In the waist drive of a small robot arm a 12 mm shaft hangs through a turntable, and its two ball bearings, 12 × 32 × 10 mm, need a housing. The turntable is 20 mm thick, with a 38 mm hole and four M4 threads from above on a 46 mm circle; counted from its underside, a chain pulls the shaft sideways with up to 860 N at 32 mm below, a belt adds 340 N level with the underside, and a nut clamps the upper bearing's top face at 25 mm above. A cup-shaped pulley, 59 mm inside, turns round the lower end, and its web begins 7 mm below the underside; 60 housings a year, in dry indoor air.

The chain pulls well below both bearings, so the lower one should sit as low as it can. I let the housing reach 6 mm below the turntable, into the hollow pulley, and keep 1 mm to its web.

The bearing centres are then 21 mm apart, and the chain loads the lower one with 860 × 52 / 21 = 2.1 kN. A housing that ended level with the turntable would bring the centres to 15 mm and that load to 3.0 kN.

The top flange is 54 mm across and 5 mm thick, and brings the upper bearing to its 25 mm. It takes the four screws.

The body fills the 38 mm hole with 0.04 mm of play and leaves 3 mm of wall round the bearings. The turntable backs only 4 of the lower bearing's 10 mm; the other 6 stand free in the nose. With the belt that bearing carries up to 2.5 kN, and six tenths of it, 1.5 kN, pull on two wall sections of 3 × 6 mm with about 40 MPa. Aluminium 6061-T6 yields at about 275 MPa, so it is enough. Pilot, flange underside, through bore and both circlip grooves are turned in one chucking, which keeps the shaft square to its chain.

CAD program (build123d, mm):

```python
"""Lay housing. z = 0 is the nose's lower end, 6 mm below the turntable's underside, and z points up."""

import math
from build123d import *

LEAD_IN = 0.4
SLIP = 0.04
SEAT_GRIP = 0.012
CLEARANCE = {3: 3.4, 4: 4.5, 5: 5.5, 6: 6.6, 8: 8.5, 10: 11}
BEARING = {688: (8, 16, 5), 6800: (10, 19, 5), 3000: (10, 26, 12), 6001: (12, 28, 8), 6201: (12, 32, 10), 6805: (25, 37, 7), 6005: (25, 47, 12), 6006: (30, 55, 13), 6008: (40, 68, 15)}  # bore, outside, width
CIRCLIP = {26: (1.2, 27.2, 2.8, 4.5), 28: (1.2, 29.4, 2.9, 4.8), 32: (1.2, 33.7, 3.2, 5.4), 47: (1.75, 49.5, 4.4, 6.4), 55: (2, 58, 5, 6.8), 68: (2.5, 71, 6.1, 7.8)}  # DIN 472: thickness, groove, width, lugs
CIRCLIP[37] = (1.5, 38.2, 2.3, 0)  # snap ring SB 37: a thin bearing leaves no room for lugs
GROOVE = {1.2: 1.3, 1.5: 1.6, 1.75: 1.85, 2: 2.15, 2.5: 2.65}  # width for each thickness
TABLE_T = 20
HOUSING_D, HOUSING_FLANGE_D, HOUSING_FLANGE_T, HOUSING_SCREWS, HOUSING_NOSE = 38, 54, 5, 46, 6  # its nose reaches down into the cup-shaped pulley


def polar(r, angle, centre=(0, 0)):
    return centre[0] + r * math.cos(math.radians(angle)), centre[1] + r * math.sin(math.radians(angle))


def round_places(d, count, start=45):
    return [polar(d / 2, start + k * 360 / count) for k in range(count)]


LAY_SIZES = [6201, 6001, 6001]


def half_section(outside, inside=(), parted=False):
    """Half of a turned piece, on XZ. Each side is a row of (diameter, from, to); every edge that stands out gets its lead-in, save on a parted face at 0."""
    inside = inside or [(0, outside[0][1], outside[-1][2])]
    corners = [Vector(d / 2, z) for d, *ends in outside for z in ends] + [Vector(d / 2, z) for d, *ends in inside[::-1] for z in ends[::-1]]
    points = []
    for before, corner, after in zip(corners[-1:] + corners, corners, corners[1:] + corners[:1]):
        a, b = before - corner, after - corner
        if corner.X and (corner.Y or not parted) and b.cross(a).Z > 0 and min(a.length, b.length) > 2 * LEAD_IN + 0.1:
            points += [corner + a.normalized() * LEAD_IN, corner + b.normalized() * LEAD_IN]
        else:
            points.append(corner)
    with BuildSketch(Plane.XZ) as section:
        Polygon(*points, align=None)
    return section.sketch


def seat_d(bearing):
    return BEARING[bearing][1] - SEAT_GRIP


def clip_seats(bearing, low, high):
    """Where the two circlips lie between a pair of bearings that is flush with low and high."""
    _, outside, width = BEARING[bearing]
    return low + width, high - width - CIRCLIP[outside][0]


def clip_grooves(bearing, low, high):
    """Each circlip lies on the wall of its groove that its bearing pushes it against."""
    thickness, d, *_ = CIRCLIP[BEARING[bearing][1]]
    first, second = clip_seats(bearing, low, high)
    return [(d, first + thickness - GROOVE[thickness], first + thickness), (d, second, second + GROOVE[thickness])]


def bearing_bore(bearing, low, high):
    """One bore right through for a pair of bearings, with the grooves of their circlips."""
    d, (first, second) = seat_d(bearing), clip_grooves(bearing, low, high)
    return [(d, low, first[1]), first, (d, first[2], second[1]), second, (d, second[2], high)]


def seat_room(bearing, depth):
    """What a housing loses to that bore."""
    with BuildPart() as room:
        for d, low, high in bearing_bore(bearing, 0, depth):
            with Locations((0, 0, (low + high) / 2)):
                Cylinder(d / 2, high - low)
        for z, radii in ((LEAD_IN / 2, (LEAD_IN, 0)), (depth - LEAD_IN / 2, (0, LEAD_IN))):
            with Locations((0, 0, z)):
                Cone(*(seat_d(bearing) / 2 + r for r in radii), LEAD_IN)
    return room.part


flange = HOUSING_NOSE + TABLE_T
with BuildPart() as housing:
    revolve(half_section([(HOUSING_D - SLIP, 0, flange), (HOUSING_FLANGE_D, flange, flange + HOUSING_FLANGE_T)]), Axis.Z)
    add(seat_room(LAY_SIZES[0], flange + HOUSING_FLANGE_T), mode=Mode.SUBTRACT)
    with Locations(*round_places(HOUSING_SCREWS, 4)):
        Hole(CLEARANCE[4] / 2)

result = housing.part
```
